Please design the pad that carries a 300 mm wafer's near edge, just left of the robot hand's centre line. Only the wafer's bevel may touch it.

Datum: the blade's flat top, midway between two locating pins; x points to the wafer, in mm. The pins are 1.98 in diameter, stand 1 high, and sit at (±5,0). The blade has an M2 thread at (0,7.5) for an M2 × 4 countersunk screw, which should enter it by 2.

The held wafer's axis is at (157.5,−22.5) and its underside 0.93 above the blade. It lands up to 6 nearer the robot, then a pusher slides it forward. That pusher, 15 wide, runs along y = −22.5 and mustn't be touched. The blade has a window from y = 19 outward.

The pad bears up to 0.6 N of weight. Wafers reach 80 °C, and cleaning is with isopropanol. Make 200 a year.

A level support would touch the wafer's face, so the pad gets a ramp: part of a cone about the held wafer's axis, rising at 21°. It starts at 147.8 mm radius, with a 0.2 mm land instead of a feather edge. At 4 mm height it reaches 157.7 mm radius. A wafer 6 mm back needs 156, so it always lands on the slope.

Natural PEEK is gentle on the edge and stands the heat and the solvent. At this number it is milled from plate, the ramp finished with a ball cutter.

The pad is 25 mm wide, which leaves 2.5 mm beside the pusher. The front pin enters a round hole and fixes the position; the rear one enters a slot, 2.4 mm long, that only stops turning. Both are 1.3 mm deep, so the pins don't bottom, and about 0.9 mm of PEEK remains between the front hole and the ramp. A 4.2 mm well sinks the screw's head to 2 mm above the blade.

The part in CadQuery (millimetres):

```python
"""Inner pad left."""

from math import cos, radians, tan
import cadquery as cq

WAFER_D = 300  # SEMI M1: 300 +-0.2, 0.775 thick
POCKET_R = WAFER_D / 2 + 0.75  # wafer pocket 300
M2 = {"d": 2, "pitch": 0.4, "clear": 2.2, "head": 3.8, "sink": 4.4}
WELL_D, WELL_SINK = 4.2, 4  # the well that sinks a rear pad's screw
PIN_D = 2
PIN_HOLE_DEPTH, PIN_SLOT_L = 1.3, 2.4  # a pad takes its first pin in a round hole, its second in a slot
STOP_BEARING = 41  # of a backstop's middle, from the centre line
GRIP_X = (POCKET_R - WAFER_D / 2) / cos(radians(STOP_BEARING))
LAND = 0.2  # at the foot of each ramp, in place of a feather edge
RAMP_FOOT_R, RAMP_ANGLE = 147.8, 21
INNER_AT = (-156.5, 22.5)
INNER_W, INNER_H, INNER_BACK = 25, 4, -7.5
INNER_SCREW = (0, 7.5)
INNER_PINS = [(5, 0), (-5, 0)]
TIP_H = 2


def wafer_axis(origin):
    """Where the gripped wafer's axis lies, seen from a pad's origin."""
    return GRIP_X - origin[0], -origin[1]


def ramp_r(height):
    """Radius at which a rear ramp reaches this height."""
    return RAMP_FOOT_R + (height - LAND) / tan(radians(RAMP_ANGLE))


def pin_holes(pins):
    """A round hole, and a slot that points at it."""
    first, second = pins
    hole = cq.Workplane("XY").center(*first).circle(PIN_D / 2).extrude(PIN_HOLE_DEPTH)
    slot = cq.Workplane("XY").center(*second).slot2D(PIN_SLOT_L, PIN_D).extrude(PIN_HOLE_DEPTH)
    return hole.union(slot)


def well_depth(height):
    """The well sinks the head's top to TIP_H above the blade, so that an M2 x 4 screw enters its thread by 2."""
    return height - TIP_H + (M2["sink"] - WELL_SINK) / 2


origin = INNER_AT
height = INNER_H
screw = INNER_SCREW
pins = INNER_PINS

# the wafer's clearance: a straight land, then the ramp
ramp = (
    cq.Workplane("XZ", origin=(*wafer_axis(origin), 0))
    .polyline([
        (0, 0),
        (RAMP_FOOT_R, 0),
        (RAMP_FOOT_R, LAND),
        (ramp_r(2 * height), 2 * height),
        (0, 2 * height),
    ])
    .close()
    .revolve(360, (0, 0, 0), (0, 1, 0))
)

pad = (
    cq.Workplane("XY", origin=(INNER_BACK, 0, 0))
    .box(2 * INNER_W, INNER_W, height, centered=(False, True, False))
    .cut(ramp)
    .faces(">Z")
    .workplane(origin=(*screw, height))
    .hole(WELL_D, well_depth(height))
    .faces(">Z")
    .workplane(offset=-well_depth(height), origin=(*screw, height))
    .cskHole(M2["clear"], WELL_SINK, 90)
    .cut(pin_holes(pins))
)

result = pad
```
